This tube carries one rotor's thrust from a folding joint into the body of a quadcopter. All distances are from the body's centre.

Two clamps, each 8 mm thick and centred at 90 and 143 mm, grip an octagon 35 mm across flats with 5 mm corner radii. The joint's socket has the same shape with 0.3 mm of play; it starts at 249 mm and ends at a floor at 278 mm. A 4 mm locating screw enters it from above at 258 mm. A circuit board that must lift out between the arms reaches to 61 mm.

The rotor pulls up with at most 150 N, at 650 mm. Motor leads lie inside in waves and need 29 mm of clear height. Outdoor use; 4,000 a year; price matters more than the last grams.

The greatest moment is at the outer face of the outer clamp: 150 N × (650 − 147) mm = 75 N·m. Carbon tube would be lighter, but the note puts price first, so this is 6061-T6 octagonal tube, sawn to length and anodised.

With a 1.6 mm wall the section has about 25,700 mm⁴, and the stress is 75,000 × 17.5 / 25,700 = 51 MPa, a fifth of yield. The inside is 31.8 mm across flats, which leaves the leads their 29 mm.

The tube runs from 62 mm, just clear of the board, to the socket's floor at 278 mm, so it is 216 mm long. One 4.2 mm hole in the top flat, 20 mm from the outer end, takes the locating screw. It lies inside the socket, away from the highest stress.

The model, in build123d:

```python
"""Inner arm. It runs outward along z from its inner end, which lies 62 mm from the body's centre; y is up."""

from build123d import *

TUBE_D = 35
INNER_L, INNER_WALL, INNER_CORNER = 216, 1.6, 5
HINGE_R = 312
SOCKET_END = -63
SOCKET_DEPTH = 29
INNER_SET_X = -54
SET_HOLE = 4.2
INNER_START = HINGE_R + SOCKET_END + SOCKET_DEPTH - INNER_L


def bore(at, along, d, depth):
    return Solid.make_cylinder(d / 2, depth, Plane(at, z_dir=along))


def octagon(across, corner):
    with BuildSketch() as section:
        RegularPolygon(across / 2, 8, major_radius=False, rotation=22.5)
        fillet(section.vertices(), corner)
    return section.sketch


with BuildPart() as tube:
    extrude(octagon(TUBE_D, INNER_CORNER), INNER_L)
    extrude(octagon(TUBE_D - 2 * INNER_WALL, INNER_CORNER - INNER_WALL), INNER_L, mode=Mode.SUBTRACT)
    add(bore((0, TUBE_D / 2, HINGE_R + INNER_SET_X - INNER_START), (0, -1, 0), SET_HOLE, 4), mode=Mode.SUBTRACT)

result = tube.part
```
